In a lifting table, a lying ball screw pushes this part along, and it passes the push to a pair of links, one on each side. From the point where the screw's axis crosses the links' pivot axis: the nut's body is 36 mm across and 40 mm long, its flange bears 20 mm back and has 6.6 mm holes on a 47 mm circle; the links' 12 mm bushes lie from 22.6 to 31.6 mm out on each side, then 12 mm track rollers from 31.8 to 43.8 mm. The nut must be free to shift 0.7 mm sideways, so that the tracks don't bend the screw. The push reaches 4.8 kN over a travel of 49 mm, while the links swing 28 degrees. A bed plate lies 31 mm below the axis. Yearly need: 3,200.

Both pivots must share one axis that crosses the screw's, or the push would tilt the nut. I therefore mill block and trunnions as one piece from C45 and blacken it.

The block is 45 mm wide, which leaves 0.1 mm to each link's bush. It is 40 mm long, like the nut's body, and 50 high, so it clears the bed plate by 6 mm.

The nut's passage is bored to 37.5 mm, which gives the 36 mm body 0.75 mm of float all round. Two M4 threads on the 47 mm circle take shoulder screws, which hold the flange without clamping it.

Each trunnion carries 2.4 kN, centred 4.6 mm from the block's face. That is 11 N m on a 12 mm pin of 170 mm³, or 65 MPa. The wall behind it, 3.75 mm at its thinnest beside the nut's passage, is to be tested. The trunnions run on through the rollers to 47 mm from the middle, with a circlip groove outside them. One clip a side then holds both roller and link.

CAD program (CadQuery, mm):

```python
"""Nut block. The screw runs along y, the trunnions along x; the nut's flange bears on the -y face."""

import math
import cadquery as cq

LEAD_IN = 0.5

LONG_T = 8
PIN_D = 12
BLOCK, TAPPED = (45, 40, 50), 14
LONG_X = BLOCK[0] / 2 + 1.1
LONG_CLIP = LONG_X + LONG_T + 0.2
ROLLER_W = 12
TRUNNION_CLIP = LONG_CLIP + ROLLER_W + 0.1
NUT_D = 36
NUT_PCD = 47
NUT_FLOAT = 0.75  # the nut floats in its block, so that the tracks put no side load on the screw

CIRCLIPS = {12: (11.5, 1, 1.8, 3.3), 20: (19, 1.2, 2.6, 4)}  # DIN 471: groove, thickness, ring's width, lug


def grooved_end(d, clip):
    """Profile of a pin from its circlip groove to its end."""
    groove, wide, shaft, end = CIRCLIPS[d][0], CIRCLIPS[d][1] + 0.1, d - 0.04, math.ceil(clip + 2.9)
    return [(shaft, clip), (groove, clip), (groove, clip + wide), (shaft, clip + wide), (shaft, end - 0.6), (shaft - 1.2, end), (0, end)]


w, long, high = BLOCK
half = grooved_end(PIN_D, TRUNNION_CLIP)
profile = [*[(-x, d / 2) for d, x in half[::-1]], *[(x, d / 2) for d, x in half]]
trunnions = cq.Workplane("XY").polyline(profile).close().revolve(360, (0, 0, 0), (1, 0, 0))

front = cq.Workplane("XZ", origin=(0, -long / 2, 0))
nut_bore = front.circle(NUT_D / 2 + NUT_FLOAT).extrude(-long)
nut_screws = front.polarArray(NUT_PCD / 2, -45, 360, 2).circle(4 / 2).extrude(-TAPPED)

result = (
    cq.Workplane("XY")
    .box(w, long, high)
    .union(trunnions)
    .cut(nut_bore)
    .faces("<Y")
    .edges("%CIRCLE")
    .chamfer(LEAD_IN)
    .cut(nut_screws)
)
```
